This is the fixed half of a drone arm's folding joint. Take x outward along the arm's axis, z up, with zero at the locking collar's middle.

- Inboard: a carbon tube, 45 mm outside, ends at x = -105. It is bonded, with 4 mm blind rivets from both sides.
- Pivot: a 6 x 40 mm pin across the arm at x = -90, z = 18, fixed in your part. The moving half's tongue is 23.8 mm wide.
- Moving half: it fills the space above z = 0 outboard of the pivot. Its stop face lies on a line through the pin, 42° above its axis; it must stop at 96°.
- Collar: it squeezes both halves with a 5° cone, radius 27.3 at x = -29, narrowing outward to x = -9.
- Cables: a 12 mm plug must pass beside an 8 mm lead.

The rotor lifts 470 N at x = 803. With the collar off, the pivot alone steadies the arm. 800 a year.

The joint carries 470 N × 0.803 m = 377 N·m at the collar, so I choose 7075-T6. Most faces are round about the arm's axis: they are turned from bar, and milling then opens the half shell and fork.

The socket is 67 mm deep and 45.2 mm across, which leaves a 0.1 mm glue line. The rivet holes cross it at x = -156.

Outboard of the pin only the lower half remains, flat at z = 0 and ending at x = -12 in the collar's 5° cone. Cone and flat carry the flight load, so the pin needn't.

Two ears, 7.9 mm thick and 40 mm across, leave the tongue 0.4 mm of play. That width is what holds the arm sideways with the collar off. A bevel at 42° through the pin meets its partner after 180 - 2 × 42 = 96°. The 22 mm bore passes plug and lead, 20 mm together, and its inner mouth is eased.

CAD program (FreeCAD, mm):

```python
"""Hinge root."""

import math
import FreeCAD as App
import Part
from FreeCAD import Vector

TUBE_D = 45
GLUE = 0.1  # bond line
RIVET_HOLE = 4.1
PIN_X = -90
PIN_Z = 18
PIN_D = 6
KNUCKLE_R = 6
TONGUE_W, FORK_W, KNUCKLE_PLAY, KNUCKLE_FLOOR, KNUCKLE_FILLET, NOTCH_X = 23.8, 40, 0.4, 9, 3, 9  # with the collar off, the knuckle's width alone holds the arm sideways
CABLE_BORE, FUNNEL_D, FUNNEL_L = 22, 25, 0.9  # the cable bore's inboard mouth is eased
FOLD = 96  # past upright, where the arm rests on two bevels; on the road a strap ties the folded arms together
CONE_X, CONE_R, CONE_ANGLE = (-29, -12), 27.3, 5  # under the collar
TAPER = math.tan(math.radians(CONE_ANGLE))
HUMP_R, HUMP_END, NECK_R, NECK_X = 29, -58, 25.5, (-50, -34)
HALF_OUTSIDE = [(HUMP_END, HUMP_R), (NECK_X[0], NECK_R), (NECK_X[1], NECK_R), (CONE_X[0], CONE_R)]
ROOT_END, ROOT_SEAT, SOCKET_R, STEP_X, STEP_R, RING_X, RING_R, ROOT_FILLET = -172, -105, 25.5, -142, 28, -126, 31, 2
ROOT_RIVET_X = -156
SEAT_R = TUBE_D / 2 + GLUE


def on_cone(x):
    return x, CONE_R - (x - CONE_X[0]) * TAPER


ROOT_OUTSIDE = [(ROOT_END, SOCKET_R - 1), (ROOT_END + 1, SOCKET_R), (STEP_X, SOCKET_R), (STEP_X + 1, STEP_R), (RING_X, STEP_R), (RING_X + 1, RING_R), (PIN_X + KNUCKLE_R - 1, RING_R),
                (PIN_X + KNUCKLE_R + 1, HUMP_R), *HALF_OUTSIDE, on_cone(CONE_X[1])]
ROOT_INSIDE = [(ROOT_END, SEAT_R + 0.5), (ROOT_END + 0.5, SEAT_R), (ROOT_SEAT, SEAT_R), (ROOT_SEAT, FUNNEL_D / 2), (ROOT_SEAT + FUNNEL_L, CABLE_BORE / 2), (CONE_X[1], CABLE_BORE / 2)]


def turned(outside, inside):
    """A body of revolution from two rows of (place, radius)."""
    points = [Vector(x, r, 0) for x, r in outside + inside[::-1]]
    profile = Part.Face(Part.makePolygon(points + points[:1]))
    return profile.revolve(Vector(0, 0, 0), Vector(1, 0, 0), 360)


def rod(d, start, way, length):
    return Part.makeCylinder(d / 2, length, Vector(*start), Vector(*way))


def fork():
    """What stays standing of the root above the notch's floor: its ring and two ears."""
    ear = (FORK_W - TONGUE_W - KNUCKLE_PLAY) / 2
    wall = PIN_X - NOTCH_X
    length = PIN_X - ROOT_END
    ring = Part.makeBox(length, 3 * RING_R, RING_R, Vector(wall - length, -1.5 * RING_R, KNUCKLE_FLOOR))
    # the ears run on past the knuckle, whose round front ends them
    ears = [Part.makeBox(3 * NOTCH_X, ear, RING_R, Vector(wall, y, KNUCKLE_FLOOR)) for y in (FORK_W / 2 - ear, -FORK_W / 2)]
    body = ring.multiFuse(ears).removeSplitter()
    corners = [e for e in body.Edges
               if e.BoundBox.ZLength > 1 and abs(e.CenterOfMass.x - wall) < 0.01 and abs(e.CenterOfMass.y) < FORK_W]
    return body.makeFillet(KNUCKLE_FILLET, corners)


def stop_bevel(way):
    """Foot and top, as (x, z), of the bevel on this side of the pin."""
    return [(PIN_X + way * x, PIN_Z + x / math.tan(math.radians(FOLD / 2))) for x in (NOTCH_X, 2 * NOTCH_X)]


def side_view(x, z):
    return Vector(x, -2 * RING_R, z)


front, top, (foot, brim) = PIN_X + KNUCKLE_R, PIN_Z + KNUCKLE_R, stop_bevel(-1)
diagonal = math.sqrt(0.5)

# half shell, knuckle and stop
outline = Part.makePolygon([side_view(x, z) for x, z in (
    (PIN_X, top), (foot[0], top), foot, brim, (ROOT_END - 1, brim[1]), (ROOT_END - 1, -brim[1]), (0, -brim[1]), (0, 0),
    (front + ROOT_FILLET, 0))]).Edges
outline.append(Part.Arc(
    side_view(front + ROOT_FILLET, 0),
    side_view(front + ROOT_FILLET * (1 - diagonal), ROOT_FILLET * (1 - diagonal)),
    side_view(front, ROOT_FILLET)).toShape())
outline.append(Part.LineSegment(side_view(front, ROOT_FILLET), side_view(front, PIN_Z)).toShape())
outline.append(Part.Arc(
    side_view(front, PIN_Z),
    side_view(PIN_X + KNUCKLE_R * diagonal, PIN_Z + KNUCKLE_R * diagonal),
    side_view(PIN_X, top)).toShape())
side = Part.Face(Part.Wire(outline)).extrude(Vector(0, 4 * RING_R, 0))
root = turned(ROOT_OUTSIDE, ROOT_INSIDE).common(side).removeSplitter()

# the notch round the ears
notch = Part.makeBox(2 * NOTCH_X, 2 * RING_R, RING_R, Vector(PIN_X - NOTCH_X, -RING_R, KNUCKLE_FLOOR)).cut(fork())
root = root.cut(notch).removeSplitter()

root = root.cut(rod(PIN_D - 0.02, (PIN_X, -FORK_W, PIN_Z), (0, 1, 0), 2 * FORK_W))
root = root.cut(rod(RIVET_HOLE, (ROOT_RIVET_X, -TUBE_D, 0), (0, 1, 0), 2 * TUBE_D))

result = root.removeSplitter()
Part.show(result)
```
